Two track roller wheels turn on this part, one at each end, while it stands still in a housing 46 mm wide. Distances are from the housing's middle. The housing's 40 mm bore runs from -23 to 20 mm and then opens into a recess, 45 mm across and 3 mm deep, that should fix the part endways. Each side carries a seal sleeve of 40 mm bore from 27.5 to 39.5 mm, a 35 mm bearing from 42 to 56 mm that must float, and a 25 mm bearing from 80 to 97 mm, held by an M20 × 1.5 nut 9.6 mm thick. A cap closes the space at 110.5 mm. On a crest one wheel puts 7 kN on its end, at 80 mm. With ten in each machine, 2,000 are needed a year.

Each end is a cantilever. At the housing's face 7 kN × 57 mm gives 399 N·m, or 64 MPa on 40 mm, and the step down to 35 mm sees the same. Tempered 42CrMo4 leaves a wide margin for knocks.

The diameters fall from the middle outward, so everything slides on from its own end. A 44 mm collar, 3 mm wide, stops in the housing's recess, and the press seat is 0.05 mm oversize. The seats for the seal sleeves are slightly under 40 mm, with a 20° ramp to lead the sleeves on.

Only the 25 mm bearing is located, against a 33 mm shoulder. The 25 mm journal ends 2 mm inside that bearing's outer face, and a thread relief follows, so the nut clamps the ring and not the shaft. The 35 mm journal has 0.3 mm of end room for its bearing to float.

It is turned between centres and ends at 109 mm. Press seat and journals are ground on the same centres, which keeps them in line.

The model, in CadQuery:

```python
"""Roller shaft."""

import math
import cadquery as cq

LEAD_IN = 0.8
ROLLER_BEARING, ROLLER_BEARING_X = (25, 62, 17), 80  # 6305-2RS C3, clamped by the nut
NECK_BEARING, NECK_BEARING_X, END_FLOAT = (35, 62, 14), 42, 0.3  # 6007-2RS C3, free to slide
ROLLER_SEAL, ROLLER_SHOULDER_D, ROLLER_STOP_D, ROLLER_STOP_L = (40, 68, 12), 33, 44, 3
ROLLER_THREAD = 20
ROLLER_THREAD_PITCH = 1.5
ROLLER_END = 109
FOOT_W = 46
SLIP = 0.03
SEAT_SHORT = 2
FIT_G6 = -0.014
SHAFT_PRESS = 0.05
SEAL_RAMP = 2
RAMP_ANGLE = 20
CENTRE_D = 7  # centre holes, 60 degrees
RAMP = math.tan(math.radians(RAMP_ANGLE))


def mirrored(points):
    return [(r, -z) for r, z in points]


def shaft(contour):
    """The closed contour of a solid shaft with a centre hole at each end."""
    (_, z0), (_, z1), depth = contour[0], contour[-1], CENTRE_D / 2 / math.tan(math.radians(30))
    return [(0, z0 + depth), (CENTRE_D / 2, z0), *contour, (CENTRE_D / 2, z1), (0, z1 - depth)]


def threaded_end(d, pitch, shoulder, end):
    """Relief, thread and chamfer, from a shoulder to the shaft's end."""
    root, relief = d / 2 - 0.75 * pitch, shoulder + 1.5 * pitch
    return [(root, shoulder), (root, relief), (d / 2, relief + d / 2 - root), (d / 2, end - (d / 2 - root)), (root, end)]


STOP_X = FOOT_W / 2 - ROLLER_STOP_L
NUT_X = ROLLER_BEARING_X + ROLLER_BEARING[2]
NECK_BEARING_TO = NECK_BEARING_X + NECK_BEARING[2]
PRESS_R, SLEEVE_SEAT_R = (ROLLER_SEAL[0] + SHAFT_PRESS) / 2, (ROLLER_SEAL[0] - SLIP) / 2
NECK_JOURNAL_R, JOURNAL_R = (NECK_BEARING[0] + FIT_G6) / 2, (ROLLER_BEARING[0] + FIT_G6) / 2
NECK_SHOULDER, THREAD_X = NECK_BEARING_X - END_FLOAT, NUT_X - SEAT_SHORT
ROLLER_STUB = [(SLEEVE_SEAT_R, NECK_SHOULDER - SEAL_RAMP), (SLEEVE_SEAT_R - SEAL_RAMP * RAMP, NECK_SHOULDER), (NECK_JOURNAL_R, NECK_SHOULDER), (NECK_JOURNAL_R, NECK_BEARING_TO + 1),
               (ROLLER_SHOULDER_D / 2, NECK_BEARING_TO + 4), (ROLLER_SHOULDER_D / 2, ROLLER_BEARING_X - 0.5), (ROLLER_SHOULDER_D / 2 - 0.5, ROLLER_BEARING_X), (JOURNAL_R, ROLLER_BEARING_X),
               (JOURNAL_R, THREAD_X - LEAD_IN), (JOURNAL_R - LEAD_IN, THREAD_X), *threaded_end(ROLLER_THREAD, ROLLER_THREAD_PITCH, THREAD_X, ROLLER_END)]
PRESSED_HALF = mirrored(ROLLER_STUB[::-1]) + [(SLEEVE_SEAT_R, -FOOT_W / 2 - 2), (PRESS_R, -FOOT_W / 2), (PRESS_R, STOP_X), (ROLLER_STOP_D / 2, STOP_X)]
STOP_HALF = [(ROLLER_STOP_D / 2, FOOT_W / 2 - 0.5), (ROLLER_STOP_D / 2 - 0.5, FOOT_W / 2), (SLEEVE_SEAT_R, FOOT_W / 2), *ROLLER_STUB]

result = cq.Workplane("XZ").polyline(shaft(PRESSED_HALF + STOP_HALF)).close().revolve(360, (0, 0, 0), (0, 1, 0))
```
